A radio-driven rover carries its battery and its receiving aerial in an open-topped container behind the deck. One is made a year, for dry rooms.

The datum is the middle of the underside.

- Battery: 54 mm across the rover, 68 mm fore and aft and 54 mm high, standing in the middle. A metal strap holds it down with M4 bolts through the floor, 38 mm to each side. It must not slide fore and aft.
- Shelf: 2 mm aluminium, 100 mm wide, under the middle of the floor. The strap's two bolts go on through it, and so hold the container to the rover as well.
- Aerial: a straight 173 mm wire that has to lie level, away from battery and metal, in surroundings that let radio waves through.
- Front wall, 56 mm up: a 10 mm hole for the battery leads' grommet at 52 mm to the left, and a 6 mm one for the aerial cable at 88 mm to the right.
- Rear wall: a charging socket that needs an 8.3 mm hole, at 52 mm to the left and 56 mm up.
- A snap-on lid will be made to suit the rim.

The aerial rules out metal, and a single piece rules out a mould, so the tub is printed in PETG, standing on its floor. Everything inside is shaped to print that way without supports.

The aerial sets the length. At 173 mm plus room for its cable, it leads to a floor of 222 x 76 mm that widens to 234 x 86 mm near the top. The wire lies along the rear wall, 73 mm up, in four small lugs with 2 mm bores. That is above the 54 mm battery, and the lugs' undersides slope so that they need no support.

Walls and floor are 1.2 mm. The load goes from the strap's bolts straight through the floor, so the walls carry little. Two low ribs, 68.6 mm apart, keep the battery from sliding fore and aft.

The rim flares out by 2 mm all round. This stiffens the open edge and gives the lid something to snap under.

CAD program (CadQuery, mm):

```python
"""Tub."""

import cadquery as cq

grommet_hole = 10
m4_clear = 4.5
tub_h = 80
tub_wall = 1.2
tub_corner = 20
tub_low, tub_high, tub_lip = (222, 76), (234, 86), 2
tub_bolt_x = 38
tub_hole_z = 56
tub_grommet_x = 52
battery = (54, 68, 54)
aerial_y = 39
aerial_z = 73
aerial_lugs = (-81, -45, 45, 81)
aerial_lug_w = 4
aerial_bore = 2
aerial_hole, aerial_hole_x = 6, -88


def rounded(size, radius, z=0):
    sketch = cq.Sketch().rect(*size).vertices().fillet(radius)
    return sketch.moved(cq.Location(cq.Vector(0, 0, z)))


def grown(size, by):
    return size[0] + 2 * by, size[1] + 2 * by


lip_size = grown(tub_high, tub_lip)
tub_bolts = [(-tub_bolt_x, 0), (tub_bolt_x, 0)]


def tub_face(z):
    """How far the tub's long wall stands from its middle at this height."""
    return (tub_low[1] + (tub_high[1] - tub_low[1]) * z / (tub_h - 5)) / 2


part = (
    cq.Workplane("XY")
    .placeSketch(
        rounded(tub_low, tub_corner - 5),
        rounded(tub_high, tub_corner, tub_h - 5),
        rounded(lip_size, tub_corner + tub_lip, tub_h - 2.5),
        rounded(lip_size, tub_corner + tub_lip, tub_h),
    )
    .loft(ruled=True)
)
cavity = (
    cq.Workplane("XY")
    .placeSketch(
        rounded(grown(tub_low, -tub_wall), tub_corner - 5 - tub_wall, tub_wall),
        *[rounded(grown(tub_high, -tub_wall), tub_corner - tub_wall, z) for z in (tub_h - 5, tub_h)],
    )
    .loft(ruled=True)
)
part = part.cut(cavity)

for side in (-1, 1):
    rib = side * (battery[1] / 2 + 0.3)
    part = part.union(
        cq.Workplane("YZ")
        .polyline([(rib, 1), (rib, 16), (side * (tub_face(20) - 1), 20), (side * (tub_face(1) - 1), 1)])
        .close()
        .extrude(15, both=True)
    )

wall, edge = tub_face(aerial_z) - tub_wall, aerial_y - aerial_bore - 0.5
for x in aerial_lugs:
    section = cq.Workplane("YZ", origin=(x, 0, 0))
    lug = (
        section
        .polyline([(wall, aerial_z - 9), (wall + 0.6, aerial_z + 3), (edge, aerial_z + 3), (edge, aerial_z - 2)])
        .close()
        .extrude(aerial_lug_w / 2, both=True)
    )
    bore = (
        cq.Workplane("YZ", origin=(x, 0, 0))
        .center(aerial_y, aerial_z)
        .circle(aerial_bore / 2)
        .extrude(aerial_lug_w / 2, both=True)
    )
    part = part.union(lug).cut(bore)

part = (
    part
    .cut(cq.Workplane("XZ").center(aerial_hole_x, tub_hole_z).circle(aerial_hole / 2).extrude(tub_high[1]))
    .cut(cq.Workplane("XY").pushPoints(tub_bolts).circle(m4_clear / 2).extrude(tub_wall))
    .cut(cq.Workplane("XZ").center(tub_grommet_x, tub_hole_z).circle(grommet_hole / 2).extrude(tub_high[1]))
    .cut(cq.Workplane("XZ").center(tub_grommet_x, tub_hole_z).circle(8.3 / 2).extrude(-tub_high[1]))
)

result = part
```
